Dust and swarf must stay out of a cart's control box, whose front is closed by a removable steel panel, 814 x 238 mm and 4 mm thick. The panel covers an opening of 772 x 196 mm in the end plate; both are centred 64 mm to the right of the cart's centre line. Eight M5 screws hold it, at 125 and 375 mm each side of the opening's middle and 111 mm above and below it. This part seals the rim between panel and plate, where a 2 mm gap must remain once the screws are tight. It must survive repeated opening, and twenty are needed a year.

The screws stand 250 mm apart, and a 4 mm panel bows a little between them. The seal must therefore be soft enough to follow it without much force. Closed-cell EPDM foam does that, and it doesn't soak up water. Oil swells EPDM, though, so a gasket that oil mist has softened must be replaced.

A 3 mm sheet pressed into the 2 mm gap is squeezed by a third. That keeps it in contact where the panel bows outward.

Foam alone can't hold that gap. A tight M5 screw pulls with thousands of newtons and the foam pushes back with a few hundred, so it would be crushed flat round the screws and soon stay so. Each of the eight screw holes is therefore 10 mm wide, where 5.5 mm would clear the screw, and takes two M5 washers, 10 mm across and 1 mm thick, glued to the panel's back as the gasket is. The screws pull the panel down on these sixteen washers, and the gap stays at 2 mm.

The gasket fills the whole 21 mm rim. Its screw holes, 10 mm across, are centred 8 mm from the outer edge, so 8 mm of unbroken foam remains between each hole and the opening, which is enough. That inner band is the seal, and dust that creeps along a screw stays outside it.

It is cut in one piece from sheet, without joints at the corners. The laser needs no tool, which suits twenty a year.

CAD program (build123d, mm):

```python
"""Panel gasket."""

from build123d import *

OPENING_X, OPENING_L, OPENING_H = 64, 772, 196  # in the rear plate; the box's left end stays behind fixed plate
GASKET_T = 3
PANEL_L = 814
PANEL_H = 238
PANEL_SCREWS = [(OPENING_X + x, s * (PANEL_H / 2 - 8)) for x in (-375, -125, 125, 375) for s in (-1, 1)]
SPACER_D = 10  # two M5 washers, each 1 thick, stand in every screw hole and hold the gap of 2
CUT = Mode.SUBTRACT


def pins(d, places, zs, mode=Mode.ADD):
    """Upright cylinders, or holes, at places (x, y)."""
    with Locations(*[(x, y, zs[0]) for x, y in places]):
        Cylinder(d / 2, zs[1] - zs[0], align=(Align.CENTER, Align.CENTER, Align.MIN), mode=mode)


with BuildPart() as gasket:
    with BuildSketch():
        with Locations((OPENING_X, 0)):
            RectangleRounded(PANEL_L, PANEL_H, 8)
            RectangleRounded(OPENING_L, OPENING_H, 4, mode=CUT)
    extrude(amount=GASKET_T)
    pins(SPACER_D, PANEL_SCREWS, (0, GASKET_T), CUT)

result = gasket.part
```
